- Two of these, one at each end, keep a drone's battery from sliding lengthwise. Straps hold it down.
- Battery: 190 x 76 x 62 mm, 1.95 kg, edges rounded 4 mm. It lies on a 2 mm soft pad, centred on the deck.
- Deck: 2 mm laminate sheet with two 4 mm through-holes for each stop, 28 mm apart across the battery and 99.5 mm from the deck's centre.
- Worst case: the aircraft is carried on its end and the whole pack leans on one stop, 19 N.
- The battery is dropped in from above by hand before each flight, sometimes with gloves.
- 200 a year.

The battery's end only becomes flat 6 mm above the deck: 2 of pad and 4 of rounded edge. The stop is therefore 12 mm high, with an upright face to 10 mm and a sloped lead above that guides the pack in. The face stands 0.5 mm off the battery.

Behind it the block slopes down to a foot 8 mm deep, so it is thickest where the push bends it most. It is 40 mm wide, which spreads the load and spans both holes. Two 3.8 mm pegs fill the deck's thickness and locate it for gluing. They alone would see 19 N over 22.7 mm², under 1 MPa. Sintered PA12 makes block and pegs in one piece without a tool.

The part in build123d (millimetres):

```python
"""Battery stop. The origin is on the deck's top face, midway between the stop's two holes; the battery lies toward -X."""

from build123d import *

GLUE = 0.1
LEAD_IN = 0.3
DECK_T = 2
STOP_SIZE, STOP_PEGS, STOP_PEG_D = (8, 40, 12), 28, 4
FROM_BASE = (Align.CENTER, Align.CENTER, Align.MIN)


def profile(points, plane=Plane.XZ):
    """A closed sketch through the corners; a third number rounds that corner."""
    with BuildSketch(plane) as sketch:
        with BuildLine():
            Polyline(*(p[:2] for p in points), close=True)
        make_face()
        for u, v, radius in (p for p in points if len(p) == 3):
            fillet(sketch.vertices().sort_by_distance((u, v))[0], radius)
    return sketch.sketch


def rod(d, start, end, at=((0, 0),), plane=Plane.XY, mode=Mode.ADD):
    """Round bosses at these places of a plane, from start to end along its normal."""
    with Locations(*(plane.location * Pos(u, v, min(start, end)) for u, v in at)):
        Cylinder(d / 2, abs(end - start), align=FROM_BASE, mode=mode)


length, width, height = STOP_SIZE
with BuildPart() as part:
    extrude(profile([(-length / 2, 0), (length / 2, 0), (length / 2, 2), (2.5 - length / 2, height), (1 - length / 2, height), (-length / 2, height - 2)]),
            width / 2, both=True)
    rod(STOP_PEG_D - 2 * GLUE, -DECK_T, 0, [(0, s * STOP_PEGS / 2) for s in (1, -1)])
    chamfer(part.edges().group_by(Axis.Z)[0], LEAD_IN)

result = part.part
```
